- Closes a small bin for sharp glass offcuts on the side of a hand tool. It must stay shut when the tool is turned over, and open with one finger.
- Datum: x = 0 the floor of the recess in the tool's side, 3 mm in from the side face, y = 0 the bin's middle, z = 0 the tool's underside.
- Bin: rim at z 24.8, 21.2 mm wide in x, 31.6 mm long. Its walls are 1.4 mm thick at the rim, and the one at the hinge leans in by 2 degrees towards the bottom. The tool's top face is at z 26.5, and the lid should lie level with it.
- The tool's side is recessed round the lid: ends at y ±17.6 at x 0, flaring outwards by 0.5 mm per mm of x, with the corners at x 0 rounded to 3 mm.
- Hinge: 1.5 mm pin along y, x 23.8, z 22.5, held in a knuckle on the bin, y ±4.3.
- A 4 x 2 mm magnet in the bin at x 4.8, y 11, top face at z 23.1; its twin goes in the lid.
- Opens 120 degrees and stops there.
- 2,000 a year, beside a matching black plastic bin.

A thin cover with hinge arms and a magnet socket comes out of one mould, so it is injection moulded in ABS like the bin. Truly upright sides would drag as it leaves the mould, so they have at least 1 degree of draft, taken off the plastic, which comes to 0.1 mm over the 6.1 mm height of the arms. Only the hollows in the top, 0.25 mm deep, go without.

The plate is 1.7 mm thick, which fills the step from the rim to the tool's top. Its straight edge, measured to the sharp corners, is 34 mm long, 0.6 mm short of the recess at each end. But the recess's corners are rounded to 3 mm, and corners of 1 mm on the lid would pass just 0.05 mm from them. The hinge has more play than that, 0.15 mm in the holes and 0.2 mm along the pin, so the lid could catch there. Its two corners next to the tool are therefore rounded to 3 mm as well, which leaves 0.2 mm towards the tool and 0.3 mm towards the ends of the recess. Both ends bow outwards, up to 4.8 mm past the bin, and give a fingertip an edge to lift.

Two arms, 3.5 mm long at the top, straddle the bin's knuckle with 0.2 mm on each side, which the draft widens to 0.3 mm at their tips. Their 1.8 mm holes turn freely on the pin. A heel on each arm meets the bin's outer wall at 120 degrees, so the lid needs no separate stop.

The magnet sits in a 6.2 mm boss near the tool, 19 mm from the hinge, where its pull has a long lever. The boss ends at z 23.2 and leaves 0.1 mm between the magnets, so the lid rests on the rim and not on them.

CAD program (CadQuery, mm):

```python
"""Bin lid."""

from math import cos, radians, sin
import cadquery as cq


def turned(point, angle):
    a = radians(angle)
    return point[0] * cos(a) - point[1] * sin(a), point[0] * sin(a) + point[1] * cos(a)


DECK = 26.5
BIN_W = 21.2
BIN_Z = (0.5, 24.8)
BIN_PIN = (23.8, 22.5)
KNUCKLE_R = 2.1
KNUCKLE_L = 8.6
BIN_ARM_L = 3.5
BIN_OPEN = 120
BIN_ARMS = (KNUCKLE_L / 2 + 0.2, -KNUCKLE_L / 2 - 0.2 - BIN_ARM_L)
BIN_ARM_HOLE = 1.8
DRAFT = sin(radians(1)) / cos(radians(1))  # 1 degree, as mm per mm of height
TOOL_CORNER, HINGE_CORNER = 3, 1  # the first as in the tool's recess, so that the lid cannot catch there
BIN_HEEL = turned((BIN_W - 0.15 - BIN_PIN[0], -1.5), BIN_OPEN)  # meets the bin's wall when the lid is open
BIN_LID_L, BIN_LID_BOW, BIN_LID_RECESS = 34, 3.6, (17, 28.6, 0.25)
BIN_MAGNET, BIN_MAGNET_D, BIN_MAGNET_H, BIN_MAGNET_Z, BIN_MAGNET_BOSS = (4.8, 11), 4, 2, 23.2, 6.2  # a pair keeps the lid shut

half, under, mid = BIN_LID_L / 2, BIN_Z[1], BIN_W / 2 + 0.2
px, pz = BIN_PIN


def plate_outline(z):
    """The plate's outline at height z, smaller below the top by the draft."""
    less = (DECK - z) * DRAFT
    left, right, end = 0.2 + less, BIN_W + 0.2 - less, half - less
    return (
        cq.Workplane("XY", origin=(0, 0, z))
        .moveTo(left, -end)
        .lineTo(left, end)
        .threePointArc((mid, end + BIN_LID_BOW), (right, end))
        .lineTo(right, -end)
        .threePointArc((mid, -end - BIN_LID_BOW), (left, -end))
        .close()
        .val()
    )


def plate_corners(x):
    """The plate's two corner edges near x."""
    return cq.selectors.BoxSelector((x - 0.5, -half - 0.5, under + 0.1), (x + 0.5, half + 0.5, DECK - 0.1))


lid = (
    cq.Workplane("XY")
    .newObject([cq.Solid.makeLoft([plate_outline(under), plate_outline(DECK)], True)])
    .edges(plate_corners(0.2))
    .fillet(TOOL_CORNER)
    .edges(plate_corners(BIN_W + 0.2))
    .fillet(HINGE_CORNER)
)


def arm_edge(x, z):
    """The arm's edge along Y through (x, z)."""
    return cq.selectors.NearestToPointSelector((x, BIN_ARM_L / 2, z))


tip = pz - KNUCKLE_R
slim = (DECK - tip) * DRAFT
arm_sides = (
    cq.Workplane("YZ")
    .polyline([(0, DECK), (BIN_ARM_L, DECK), (BIN_ARM_L - slim, tip), (slim, tip)])
    .close()
    .extrude(px + 2 * KNUCKLE_R)
)
arm = (
    cq.Workplane("XZ", origin=(0, -1, 0))  # 1 too long at each end, then trimmed to its drafted sides
    .polyline([
        (BIN_W - 1, DECK),
        (BIN_W - 1, under),
        (px - KNUCKLE_R, under),
        (px - KNUCKLE_R + (under - tip) * DRAFT, tip),
        (px + 1.5, pz - KNUCKLE_R),
        (px + BIN_HEEL[0], pz + BIN_HEEL[1]),
        (px + 2.1, pz + 1),
        (px - 0.8, DECK),
    ])
    .close()
    .extrude(-BIN_ARM_L - 2)
    .edges(arm_edge(px - KNUCKLE_R, pz - KNUCKLE_R))
    .fillet(2)
    .edges(arm_edge(px + 1.5, pz - KNUCKLE_R))
    .fillet(1)
    .edges(arm_edge(px + 2.1, pz + 1))
    .fillet(2)
    .intersect(arm_sides)
)
for y in BIN_ARMS:
    lid = lid.union(arm.translate((0, y, 0)))

magnet = cq.Vector(*BIN_MAGNET, BIN_MAGNET_Z)
boss_r, boss_h, socket_r = BIN_MAGNET_BOSS / 2, under - BIN_MAGNET_Z, (BIN_MAGNET_D + 0.1) / 2
lid = lid.union(cq.Solid.makeCone(boss_r - boss_h * DRAFT, boss_r, boss_h, magnet))
lid = lid.cut(cq.Solid.makeCone(socket_r + BIN_MAGNET_H * DRAFT, socket_r, BIN_MAGNET_H, magnet))

width, length, deep = BIN_LID_RECESS
lid = lid.cut(
    cq.Workplane("XY", origin=(mid, 0, DECK))
    .rect(width, length)
    .extrude(-deep)
    .edges("|Z")
    .fillet(1.2)
)
for end in (length / 2 + 0.9, length / 2 + 2.5):
    for j in (-1, 1):
        lid = lid.cut(
            cq.Workplane("XY", origin=(mid, 0, DECK))
            .moveTo(-width / 2, j * end)
            .threePointArc((0, j * (end + 2.2)), (width / 2, j * end))
            .offset2D(0.25)
            .extrude(-deep)
        )

lid = lid.cut(
    cq.Workplane("XZ", origin=(px, 0, pz)).circle(BIN_ARM_HOLE / 2).extrude(half, both=True)
)

result = lid
```
